We make our own leaf chain for a pipe vise, and this is its inner link plate: 40 in each vise, 120,000 a year.

Two plates lie side by side in a 6.4 mm space between the outer plates and turn on hardened 9.8 mm pins, 22 mm apart. From a pin's centre, no more than 10 mm is free endways, because one link ends in a fork. The chain also bends round a roller of 11 mm radius with the pins at 21 mm from its axis, and the plate's edge must not push them farther out.

The pair carries 10 kN in the hardest use and must not break below 30 kN. Oil, chips and grit are normal, and people handle the chain with bare hands.

At this number the plate is pierced and blanked from strip, which wants simple outlines and enough steel round the holes.

Two plates in 6.4 mm gives 3 mm each, with 0.4 mm of play in all. The holes are 10 mm, free on the pins. End radii of 9 mm fit the fork and leave 4 mm round each hole, 1.3 thicknesses. The weakest section of the pair is 2 x (18 - 10) x 3 = 48 mm²: 208 MPa at 10 kN and 625 MPa at 30 kN. Mild steel would fail there, so I use 42CrMo4, hardened after blanking. Tumbling then takes off the burrs for the hands.

At the roller, the middle of a link is sqrt(21² - 11²) = 17.9 mm from the axis, so the plate may be only 6.9 mm high on that side. Waists of 20 mm radius bring it to 6.8 mm, and the section there is still larger than beside the holes.

The part in CadQuery (millimetres):

```python
"""Inner plate."""

import math
import cadquery as cq

PITCH = 22
LINK_H = 18
LINK_T = 3
WAIST_R = 20
PIN_HOLE = 10
hole = PIN_HOLE

waist_y = math.sqrt((WAIST_R + LINK_H / 2) ** 2 - (PITCH / 2) ** 2)

# Points where the end arcs run tangent into the waist arcs
ratio = (LINK_H / 2) / (WAIST_R + LINK_H / 2)
tangent_x = ratio * PITCH / 2
tangent_y = ratio * waist_y

plate = (
    cq.Workplane("XY")
    .moveTo(tangent_x, tangent_y)
    .threePointArc((PITCH / 2, waist_y - WAIST_R), (PITCH - tangent_x, tangent_y))
    .threePointArc((PITCH + LINK_H / 2, 0), (PITCH - tangent_x, -tangent_y))
    .threePointArc((PITCH / 2, WAIST_R - waist_y), (tangent_x, -tangent_y))
    .threePointArc((-LINK_H / 2, 0), (tangent_x, tangent_y))
    .close()
    .pushPoints([(0, 0), (PITCH, 0)])
    .circle(hole / 2)
    .extrude(LINK_T)
)

result = plate
```
